Shaft of a 400 W servo motor, 5000 rpm, 3.82 N m at peak. Stations from the mounting face, rearward positive.

- Output: 14 h6 from −30, key 5 × 5 × 20 centred at −17, M5 thread 8 mm deep. Hubs need a shoulder at −3.5.
- Front bearing: bore 15, from 0 to 11. It holds the shaft both ways, against 1 kN inward. In front of it there is free room 1.6 mm long and 27 mm across. Then comes the bearing cover, with a 16 mm hole from −2.4 to −1.6, inside the motor's pilot, which ends at −3.
- Rear bearing: bore 12, from 82 to 90.
- Two rotor cores: bore 14, bonded, from 20.3 to 72.3, fitted from the rear, with a common 3 × 3 × 36 key centred at 46.3.
- A bracket's 13 mm hole, from 93 to 96.
- Encoder hub: bore 8, sliding, from 100.6 to 111.2.
- Belt pull: 245 N at −17.
- 50,000 a year.

Diameters fall both ways from one collar, so everything slides on from its own end. I turn the shaft from C45 bar, mill both keyways and grind the seats.

The collar is 19 mm across and runs from 11 to 20.3. Its front stops the bearing and its rear stops the cores. A groove for a 1 mm circlip, 14.3 mm across, lies just before the bearing and takes the inward push: 1000 N on 16 mm² is 62 MPa.

The 15 mm journal starts at −3.5 and so makes the hub's shoulder. Both journals are 0.005 mm over nominal for a light press. The core seat is 13.97 mm, which leaves room for adhesive, and the encoder seat is 7.98 mm, so its hub slides.

Undercuts let the grinding wheel run up to the shoulders. The one at 20.3 is 13.67 mm across and has the highest bending stress, 18 MPa, which is low for C45.

CAD program (build123d, mm):

```python
"""Shaft."""

import math
from build123d import *

LEAD_IN = 0.4
TAP_DRILL = {2: 1.6, 2.5: 2.05, 3: 2.5, 5: 4.2}
DRILL_POINT = 140
PLATE_T = 0.8
CROWN_H = 2
THRUST_T = 1.2
FRONT_BEARING = (15, 35, 11, 21.4, 0.6)  # 6202
REAR_BEARING = (12, 28, 8, 17.1, 0.3)  # 6001; it passes the stator's bore
FRONT_BEARING_AT = PLATE_T - CROWN_H + THRUST_T
CLIP_T = 1
CLIP_GROOVE_D, CLIP_GROOVE_W, CLIP_AT = 14.3, 1.1, FRONT_BEARING_AT - CLIP_T  # it takes a push on the shaft, to 2.6 kN
REAR_BEARING_AT = 82
STACK_AT = 20.3
STACK_L = 52
STACK_MID, STACK_END = STACK_AT + STACK_L / 2, STACK_AT + STACK_L
SHAFT_OUT, SHAFT_D = 30, 13.995
KEY = (5, 20)
KEY_SEAT = 3
KEY_AT = -17
KEY_FIT = 0.02  # keyways P9
END_THREAD, END_DRILLED = 8, 11
JOURNAL_AT, JOURNAL_EDGE = -3.5, 0.2  # a hub seats on this shoulder, clear of the bearing cover and the pilot
JOURNAL_FIT = 0.005  # k5
COLLAR_D, COLLAR_AT = 19, FRONT_BEARING_AT + FRONT_BEARING[2]
CORE_BORE, CORE_PLAY = 14, 0.03  # bonded: a press would split the sintered wall over the key
WAIST_D, NECK_D = 13.9, 11.8
HUB_SEAT_AT, HUB_BORE, HUB_PLAY, SHAFT_END = 98.5, 8, 0.02, 111.5
UNDERCUT_W, UNDERCUT, CENTRE_D = 1.5, 0.15, 2.5
CORE_KEY = (3, 36)
CORE_KEY_SEAT = 1.8


def tan(degrees):
    return math.tan(math.radians(degrees))


def outline(points):
    """A closed face through (x, y) or (x, y, corner radius)."""
    with BuildSketch() as face:
        with BuildLine():
            Polyline([p[:2] for p in points], close=True)
        make_face()
        for x, y, radius in (p for p in points if len(p) == 3):
            fillet(face.vertices().sort_by_distance((x, y, 0))[0], radius)
    return face.sketch


def turned(points):
    """A body of revolution about z through (r, z) or (r, z, corner radius)."""
    with BuildPart() as body:
        with BuildSketch(Plane.XZ):
            add(outline(points))
        revolve(axis=Axis.Z)
    return body.part


def tapped_hole(size, thread, drilled):
    """The room of a countersunk, tapped blind hole that runs from z = 0 toward -z."""
    r, core = size / 2, TAP_DRILL[size] / 2
    return turned([(0, 0), (r + 0.2, 0), (r, -0.2), (r, -thread), (core, -thread), (core, -drilled), (0, -drilled - core / tan(DRILL_POINT / 2))])


FRONT_JOURNAL = FRONT_BEARING[0] + JOURNAL_FIT
REAR_JOURNAL = REAR_BEARING[0] + JOURNAL_FIT
CORE_SEAT, HUB_SEAT = CORE_BORE - CORE_PLAY, HUB_BORE - HUB_PLAY
NECK_AT = REAR_BEARING_AT + REAR_BEARING[2] + 0.5

c, w, u, e = LEAD_IN, UNDERCUT_W, UNDERCUT, JOURNAL_EDGE
out, front, groove, collar, seat, waist, rear, neck, hub = (d / 2 for d in (SHAFT_D, FRONT_JOURNAL, CLIP_GROOVE_D, COLLAR_D, CORE_SEAT, WAIST_D, REAR_JOURNAL, NECK_D, HUB_SEAT))
with BuildPart() as shaft:
    add(turned([
        (0, -SHAFT_OUT), (out - 2 * c, -SHAFT_OUT), (out, 2 * c - SHAFT_OUT),
        (out, JOURNAL_AT - w), (out - u, JOURNAL_AT - w), (out - u, JOURNAL_AT), (front - e, JOURNAL_AT), (front, JOURNAL_AT + e),
        (front, CLIP_AT), (groove, CLIP_AT), (groove, CLIP_AT + CLIP_GROOVE_W), (front, CLIP_AT + CLIP_GROOVE_W),
        (front, COLLAR_AT - w), (front - u, COLLAR_AT - w), (front - u, COLLAR_AT), (collar - c, COLLAR_AT), (collar, COLLAR_AT + c),
        (collar, STACK_AT), (seat - u, STACK_AT), (seat - u, STACK_AT + w), (seat, STACK_AT + w), (seat, STACK_END), (waist, STACK_END + 1),
        (waist, REAR_BEARING_AT), (rear - u, REAR_BEARING_AT), (rear - u, REAR_BEARING_AT + w), (rear, REAR_BEARING_AT + w), (rear, NECK_AT), (neck, NECK_AT + 1),
        (neck, HUB_SEAT_AT), (hub - u, HUB_SEAT_AT), (hub - u, HUB_SEAT_AT + w), (hub, HUB_SEAT_AT + w), (hub, SHAFT_END - c), (hub - c, SHAFT_END),
        (CENTRE_D / 2, SHAFT_END), (0, SHAFT_END - CENTRE_D / 2 / tan(30))]))
    with Locations((0, 0, -SHAFT_OUT)):
        add(tapped_hole(5, END_THREAD, END_DRILLED), rotation=(180, 0, 0), mode=Mode.SUBTRACT)
    for (width, length), floor, middle in ((KEY, out - KEY_SEAT, KEY_AT), (CORE_KEY, seat - CORE_KEY_SEAT, STACK_MID)):
        with BuildSketch(Plane.XZ.offset(-floor)):
            with Locations((0, middle)):
                SlotOverall(length - KEY_FIT, width - KEY_FIT, rotation=90)
        extrude(amount=-width, mode=Mode.SUBTRACT)

result = shaft.part
```
